A spare cable port on a robot's elbow is closed by a small plate, and the joint needs a seal against dust and splashes.

The plate is steel, only 2 mm thick, 88 x 42 mm with 2 mm corners. It is held by just two M3 screws, 38 mm left and right of its centre. It lies on a machined pad of 90 x 44 mm with the same centre. The opening in the pad is 62 x 26 mm with 6 mm corners and must stay free for a cable or an air line.

The screws are tightened by hand until the gap between plate and pad is 1 mm. The plate must not bow visibly. The seal sees 0 to 40 °C, some oil mist and being opened a few times in its life. We need 300 a year.

Two M3 screws on a thin plate can't press hard along the middle of the long sides. Solid rubber would resist there, bow the plate and leave a gap. Closed-cell foam gives way under a light load and still lets no water through its cells, so I choose foam. It must be chloroprene rubber (CR), which withstands oil mist; the common EPDM foam swells in oil.

A sheet of 1.5 mm squeezed to the 1 mm gap is compressed by a third. That leaves it enough spring to follow a slight bow in the plate.

The outline equals the plate's, 88 x 42 mm, and the window equals the opening, 62 x 26 mm. This leaves a land of 8 mm above and below and 13 mm at the ends. The wider ends hold the 3.4 mm screw holes, with more than 4 mm of foam on either side.

A water jet cuts it from sheet; a laser would drive hydrogen chloride, a harmful gas, out of the chloroprene. A cutting die would be quicker for each piece, but at 300 a year it saves little.

The part in build123d (millimetres):

```python
"""Service gasket."""

import math
from typing import NamedTuple
from build123d import *

PITCH = {3: 0.5, 4: 0.7, 5: 0.8, 6: 1, 8: 1.25, 10: 1.5, 12: 1.75}
FINE_PITCH = 1  # of fine threads
CLEARANCE = {3: 3.4, 4: 4.5, 5: 5.5, 6: 6.6, 8: 9, 10: 11, 12: 13.5, 16: 18}
HEAD = {3: 5.5, 4: 7, 5: 8.5, 6: 10, 8: 13, 10: 16, 12: 18}  # ISO 4762
WAYS = {"+X": ((1, 0, 0), (0, 1, 0)), "-X": ((-1, 0, 0), (0, -1, 0)), "+Y": ((0, 1, 0), (-1, 0, 0)),
        "-Y": ((0, -1, 0), (1, 0, 0)), "+Z": ((0, 0, 1), (1, 0, 0)), "-Z": ((0, 0, -1), (1, 0, 0))}


def facing(way, x=0, y=0, z=0):
    """The plane through a point that looks along an axis."""
    return Plane((x, y, z), x_dir=WAYS[way][1], z_dir=WAYS[way][0])


def polar(radius, angle):
    return radius * math.cos(math.radians(angle)), radius * math.sin(math.radians(angle))


def ring(pcd, count, start=0):
    return tuple(polar(pcd / 2, start + 360 * k / count) for k in range(count))


def corners(width, height):
    return tuple((sx * width / 2, sy * height / 2) for sx, sy in ((1, 1), (-1, 1), (-1, -1), (1, -1)))


class Holes(NamedTuple):
    """Like holes in one face, which looks out of the part."""
    face: Plane
    spots: tuple
    d: float
    depth: float
    tapped: bool = False
    through: bool = True
    sink: tuple = ()  # counterbore: diameter, depth
    reamed: bool = False
    fine: bool = False

    @property
    def pitch(self):
        return FINE_PITCH if self.fine else PITCH[self.d] if self.tapped else 0

    @property
    def drill_d(self):
        return round((self.d - self.pitch) * 10 + 0.01) / 10 if self.tapped else self.d

    @property
    def drill_depth(self):
        return self.depth if self.through else self.depth + 3 * self.pitch

    def places(self, lift=0):
        return [self.face.location * Pos(x, y, lift) for x, y in self.spots]


def clear(face, spots, m, depth, sink=0):
    return Holes(face, spots, CLEARANCE[m], depth, sink=(math.ceil(HEAD[m] + 0.5), sink) if sink else ())


def outline(plane, points, radius=0):
    """A polygon on a plane, its corners rounded."""
    with BuildSketch(plane) as sketch:
        with BuildLine():
            Polyline(*points, close=True)
        make_face()
        if radius:
            fillet(sketch.vertices(), radius)
    return sketch.sketch


def panel(plane, width, height, radius=0):
    return outline(plane, corners(width, height), radius)


def spun(section, plane=Plane.XY):
    """A section of (r, z), revolved about a plane's normal."""
    with BuildPart() as part:
        revolve(outline(Plane.XZ, section), Axis.Z)
    return part.part.moved(plane.location)


def raise_from(plane, sketch, height, mode=Mode.ADD, taper=0):
    """Extrudes a sketch along its plane's normal."""
    extrude(sketch, height, dir=plane.z_dir, mode=mode, taper=taper)


def drill(*sets):
    for holes in sets:
        r, core = holes.d / 2, holes.drill_d / 2
        section = [(0, 0), (r, 0)]
        if holes.sink:
            section = [(0, 0), (holes.sink[0] / 2, 0), (holes.sink[0] / 2, -holes.sink[1]), (r, -holes.sink[1])]
        section.append((r, -holes.depth))
        if holes.tapped and not holes.through:
            section += [(core, -holes.depth), (core, -holes.drill_depth)]
        point = 0 if holes.through else core / math.tan(math.radians(59))
        cutter = spun(section + [(0, -holes.drill_depth - point)])
        with Locations(*holes.places()):
            add(cutter, mode=Mode.SUBTRACT)


GASKET = 1.5
SERVICE_SIZE = (88, 42)
SERVICE_WINDOW = (62, 26)
SERVICE_SCREWS = ring(76, 2)
outside = panel(Plane.XY, *SERVICE_SIZE, 2)
window = panel(Plane.XY, *SERVICE_WINDOW, 6)
spots = SERVICE_SCREWS
m = 3

with BuildPart() as gasket:
    raise_from(Plane.XY, outside, GASKET)
    raise_from(Plane.XY, window, GASKET, Mode.SUBTRACT)
    drill(clear(facing("+Z", z=GASKET), spots, m, GASKET))

result = gasket.part
```
